A robot's wheel with a 4 mm D-bore, 3.5 mm over the flat, is driven by this shaft, which ends 12.5 mm ahead of the gearbox's mounting face and needs an 8 mm long flat. Measured from that face, it runs in a 4.00 mm bush from 2.9 mm behind to 2.5 mm ahead and in a 2.00 mm bush from 6.4 to 8.1 mm behind; a hardened gear wheel with a 3.00 mm bore must be fixed on it between 3.0 and 6.3 mm behind, pushed on from the rear. At worst 0.39 N m passes through, with 20 N sideways 8.5 mm ahead of the face and 86 N from the gear teeth 4.9 mm behind it; hobbyists will handle the bare end, and 200,000 a year are planned.

The bare end is handled and has no coating to lose, so the shaft is stainless 420. It is left soft: the gear wheel is hard, and a straight knurl of 3.05 mm gives as it enters the 3.00 mm bore.

Wire is ground through to 3.97 mm for the front bush, then the rear is turned down in one chucking to the knurled seat, 3.3 mm long, and a 1.97 mm tail, 2 mm long. Both journals have 0.03 mm of clearance. The step from 3.97 mm to the seat is the wheel's stop. Overall length is 20.8 mm.

If both side loads line up, the tail's bush takes 20 × 8.7 / 7.05 + 86 × 4.7 / 7.05 = 82 N. At the wheel's rear face, 0.95 mm away, this bends it with 78 N mm, or about 104 MPa. Torque shears the 3 mm seat, which bends too, with 74 MPa.

The flat is milled 8 mm long and leaves 3.49 mm.

The part in CadQuery (millimetres):

```python
"""Output shaft. z = 0 is its rear end and +z points to the robot's wheel; the gearbox's mounting face lies at z = 8.3.

Names in _Z are levels from the gearbox's rear face, 17 mm behind the mounting face.
"""

import cadquery as cq

LEAD_IN = 0.3
OUTPUT_WHEEL_L = 2.8
OUTPUT_WHEEL_Z = 10.7
ADAPTER_L = 4.3
HOUSING_L = 8.7
FRONT_L = 4
FRONT_Z = ADAPTER_L + HOUSING_L
FACE_Z = FRONT_Z + FRONT_L
OUTPUT_D, OUTPUT_OUT, OVER_FLAT, FLAT_L = 4, 12.5, 3.5, 8
FIT = 0.03  # running clearance, taken on the shaft. Bushes are pressed in over a sizing pin
WHEEL_BORE, KNURL_GRIP = 3, 0.05  # the soft crests of a straight knurl give in the hard wheel
WHEEL_HUB_L = 0.5
OUTPUT_CHAMFER = 0.2
TAIL_D = 2
TAIL_L = 2
WHEEL_SEAT_L = OUTPUT_WHEEL_L + WHEEL_HUB_L
OUTPUT_Z = OUTPUT_WHEEL_Z - TAIL_L
OUTPUT_L = FACE_Z + OUTPUT_OUT - OUTPUT_Z


shoulder, seat = TAIL_L + WHEEL_SEAT_L, WHEEL_BORE + KNURL_GRIP

tail = (
    cq.Workplane("XY")
    .circle((TAIL_D - FIT) / 2)
    .extrude(TAIL_L)
    .faces("<Z").edges().chamfer(OUTPUT_CHAMFER)
)
wheel_seat = (
    cq.Workplane("XY", origin=(0, 0, TAIL_L))
    .circle(seat / 2)
    .extrude(WHEEL_SEAT_L)
    .faces("<Z").edges().chamfer(OUTPUT_CHAMFER)
)
journal = (
    cq.Workplane("XY", origin=(0, 0, shoulder))
    .circle((OUTPUT_D - FIT) / 2)
    .extrude(OUTPUT_L - shoulder)
    .faces(">Z").edges().chamfer(LEAD_IN)
)
flat = cq.Workplane("XY", origin=(OVER_FLAT - OUTPUT_D / 2, 0, OUTPUT_L - FLAT_L)).box(
    OUTPUT_D, OUTPUT_D, FLAT_L, centered=(False, True, False)
)

result = tail.union(wheel_seat).union(journal).cut(flat)
```
